Design the valve stem that lets a hydraulic jack down. It holds a ball on its seat; turned by a lever, it backs off and lets oil return. Heights are from the top face of the valve block.

- Block: bore of 14 mm, 9 deep, then an M12 x 1.75 thread to 29 deep. Below 33.5 the hole narrows to 7 mm.
- Ball: 5 mm, its top 32.8 mm down when seated. Oil at up to 85 bar pushes it up through a 3.5 mm seat.
- Return oil leaves sideways between 23.5 and 32.5 mm down, and must not leak out at the top.
- Lever: a 10 mm rod that enters from above, its end at +24, with a 5.1 mm cross hole at +33. Shut, it must point within 45 degrees of a set direction, wherever the thread starts.
- A return spring surrounds the stem up to +38, and is 24 mm inside when wound up.
- Opening: 153 degrees.
- Yearly need: 3,000.

The ball pushes back with only 8.5 x 9.6 mm² = 82 N, so wear at the tip matters more than strength. The stem is C45, and a bought hardened dowel pin, 5 x 16 mm, is pressed into its end to meet the ball. The pin stands out 6.6 mm, so the threaded part ends above most of the return passage and oil flows round the pin.

Thread, seal land and the pin's reamed seat are turned in one chucking, which keeps them in line. An O-ring in the 13.9 mm land seals the block's bore. The 20 mm body starts 1 mm above the block, so the ball stops the stem and the shoulder does not. It also leaves the spring room to wind up.

A 10.2 mm socket takes the rod. Two M5 cross holes at right angles give four ways to fit the lever, 90 degrees apart, so one of them is always within 45 degrees. The body is painted. 153 degrees of turn lifts the tip 0.74 mm.

CAD program (CadQuery, mm):

```python
"""Spindle. The block's top is at z = 0; a hardened pin in its end holds the release ball down."""

from math import radians, sqrt, tan
import cadquery as cq

POINT = tan(radians(31))  # length of a 118 degree drill point for each mm of radius
RELIEF = 3
SEAL_FIT = 0.1
VALVE_BALL, VALVE_SEAT, VALVE_POCKET, VALVE_DEPTH, VALVE_THREAD = 5, 3.5, 7, 36, 12
SPINDLE_D = 20
SPINDLE_H = 44
CROSS_Z = 33
CROSS_SCREW = 5
SPINDLE_SEAL_D = 14
SPINDLE_SEAL_L = 9
SPINDLE_THREAD_END = 26.2
SOCKET_DEPTH = 20
TIP_D = 5
TIP_L = 16
ROD_D = 10


def ball_depth(ball, seat, pocket, depth):
    """Depth of a ball's centre on the edge of its seat, under a drilled pocket."""
    return depth + (pocket - seat) / 2 * POINT - sqrt(ball**2 - seat**2) / 2


VALVE_Z = ball_depth(VALVE_BALL, VALVE_SEAT, VALVE_POCKET, VALVE_DEPTH)
SPINDLE_TIP = VALVE_BALL / 2 - VALVE_Z
UP, DOWN = 1, -1


def rod(d, z0, z1):
    return cq.Workplane("XY", origin=(0, 0, z0)).circle(d / 2).extrude(z1 - z0)


def groove(root, z0, z1):
    return cq.Workplane("XY", origin=(0, 0, z0)).circle(root).circle(root / 2).extrude(z1 - z0)


def drill(z, way, d, depth):
    """A blind hole from z, ending in the drill's point."""
    return (
        cq.Workplane("XZ")
        .polyline([(0, z), (d / 2, z), (d / 2, z + way * depth), (0, z + way * (depth + d / 2 * POINT))])
        .close()
        .revolve(360, (0, 0, 0), (0, 1, 0))
    )


def cross_hole(d, z, plane):
    """Right through, along the plane's normal."""
    return cq.Workplane(plane, origin=(0, 0, z)).circle(d / 2).extrude(100, both=True)


def o_ring_groove(bore_d, z, cord=2):
    """Squeezes the cord by a fifth."""
    return groove(bore_d - 1.6 * cord, z - 0.7 * cord, z + 0.7 * cord)


TIP_SEAT, TIP_DEPTH = TIP_D - 0.03, SPINDLE_TIP + TIP_L + SPINDLE_THREAD_END  # reamed for a press fit

spindle = (
    rod(SPINDLE_D, 1, SPINDLE_H)
    .union(rod(SPINDLE_SEAL_D - SEAL_FIT, 1 - SPINDLE_SEAL_L, 1))
    .union(rod(VALVE_THREAD, -SPINDLE_THREAD_END, 0))
    .cut(o_ring_groove(SPINDLE_SEAL_D, -4.5))
    .cut(groove(9.5, 1 - SPINDLE_SEAL_L - RELIEF, 1 - SPINDLE_SEAL_L))
)
spindle = spindle.faces(">Z").edges().chamfer(1)
spindle = spindle.faces("<Z").edges().chamfer(1.2)
spindle = (
    spindle.cut(drill(SPINDLE_H, DOWN, ROD_D + 0.2, SOCKET_DEPTH + 0.5))
    .cut(drill(-SPINDLE_THREAD_END, UP, TIP_D - 0.3, TIP_DEPTH + 1))
    .cut(rod(TIP_SEAT, -SPINDLE_THREAD_END, SPINDLE_TIP + TIP_L))
)
for plane in ("XZ", "YZ"):  # four ways to fit the lever: it shuts within 45 degrees, wherever the thread starts
    spindle = spindle.cut(cross_hole(CROSS_SCREW, CROSS_Z, plane))

result = spindle
```
